- Carries a 10 inch tablet on the hinge of a robot's mast and hides the tablet's rear case and plugs.
- Datum: the middle of the tablet's rim, on the rim's back face.
- Tablet: rim 248 × 172 mm. Its rear case, 210 × 104 mm, stands 11 mm back and has M3 threads, 7 mm deep, at x ±95, y ±42. Two plugs leave it straight backwards at x ±9, y −5, and need finger room.
- Its status lamp, on the case's left side at y −22, 8 mm behind the rim, must be seen from outside through a 5 mm light pipe.
- Hinge: two steel plates, 19 mm behind the rim, with M4 screws on the 75 × 75 mm VESA pattern.
- Load: 25 N at any edge of the tablet.
- 50 a year, white, handled daily.

Rim and hinge plates lie 19 mm apart, and the rear case fills 11 of them, so the tray is a shallow pan with 8 mm left for fastening. PA12 sintered from powder forms pan and bosses in one piece.

The pan is 232 × 150 mm, inside the tablet's rim, with 2.5 mm walls that draw in 3 mm towards the back. Its lower edge has a notch, 66 × 11 mm.

Eight bosses, 11 mm across, fill the 8 mm. Four on the 75 mm square hold brass M4 inserts for the hinge. The other four seat the rear case. Their recesses leave 4.5 mm under the screw heads, so an M3 × 10 goes 5.5 mm into the tablet.

A window of 52 × 40 mm around the plugs lets fingers in from behind. The light pipe sits in a 5.1 mm bore on the left.

A push of 25 N from behind at the side edge pulls about 27 N on each of the two nearer hinge screws.

The model, in CadQuery:

```python
"""Tablet tray. z = 0 is its back, 19 mm behind the brief's datum, and z points to the tablet."""

import cadquery as cq


def four(x, y):
    """The corners of a rectangle, anticlockwise from +x +y."""
    return [(i * x, j * y) for i, j in ((1, 1), (-1, 1), (-1, -1), (1, -1))]


INSERT_HOLE, INSERT_DEPTH = 5, 8  # brass inserts M4 x 6
BOND = 0.05
TABLET_Y = 7
TRAY, TRAY_ROUND, TRAY_TAPER, TRAY_NOTCH = (232, 150, 19), 14, 3, (66, 11)
PIPE_D, PIPE_Y, PIPE_Z = 5, -22, 11
TABLET_CASE = (210, 104, 11)
TABLET_SCREWS = four(95, 42)
TRAY_WALL, TRAY_BOSS, TRAY_GRIP, TRAY_HOLE, TRAY_COUNTERBORE, TRAY_SEAT = 2.5, 11, 4.5, 3.8, 7, TRAY[2] - TABLET_CASE[2]
VESA = four(37.5, 37.5)  # VESA 75
HEAD_CABLE_Y, HEAD_CABLE_WAY = 2, (52, 40)  # room for a finger on the plugs
YOKE_ROUND = 6


def tray_outline(inset, z):
    """The tray's section at height z, with the notch in its lower edge."""
    shrink = inset + TRAY_TAPER * (1 - z / TRAY[2])
    return (
        cq.Sketch()
        .rect(TRAY[0] - 2 * shrink, TRAY[1] - 2 * shrink)
        .vertices()
        .fillet(TRAY_ROUND - shrink)
        .reset()
        .push([(0, -TRAY[1] / 2)])
        .rect(TRAY_NOTCH[0] + 2 * shrink, 2 * (TRAY_NOTCH[1] + shrink), mode="s")
        .reset()
        .moved(cq.Location((0, 0, z)))
    )


tray = cq.Workplane("XY").placeSketch(tray_outline(0, 0), tray_outline(0, TRAY[2])).loft(ruled=True)
cavity = (
    cq.Workplane("XY")
    .placeSketch(tray_outline(TRAY_WALL, TRAY_WALL), tray_outline(TRAY_WALL, TRAY[2]))
    .loft(ruled=True)
)
bosses = cq.Workplane("XY").pushPoints(VESA + TABLET_SCREWS).circle(TRAY_BOSS / 2).extrude(TRAY_SEAT)
tray = tray.cut(cavity).union(bosses)

tray = (
    tray.faces("<Z")
    .workplane(origin=(0, 0, 0))
    .pushPoints(VESA)
    .hole(INSERT_HOLE, INSERT_DEPTH)
    .pushPoints(TABLET_SCREWS)
    .cboreHole(TRAY_HOLE, TRAY_COUNTERBORE, TRAY_SEAT - TRAY_GRIP)
)

cable_way = (
    cq.Workplane("XY")
    .box(*HEAD_CABLE_WAY, TRAY_WALL, centered=(True, True, False))
    .edges("|Z")
    .fillet(YOKE_ROUND)
    .translate((0, HEAD_CABLE_Y - TABLET_Y, 0))
)
pipe_hole = (
    cq.Workplane("YZ", origin=(-TRAY[0] / 2, PIPE_Y, PIPE_Z))
    .circle(PIPE_D / 2 + BOND)
    .extrude(TRAY_BOSS)
)

result = tray.cut(cable_way).cut(pipe_hole)
```
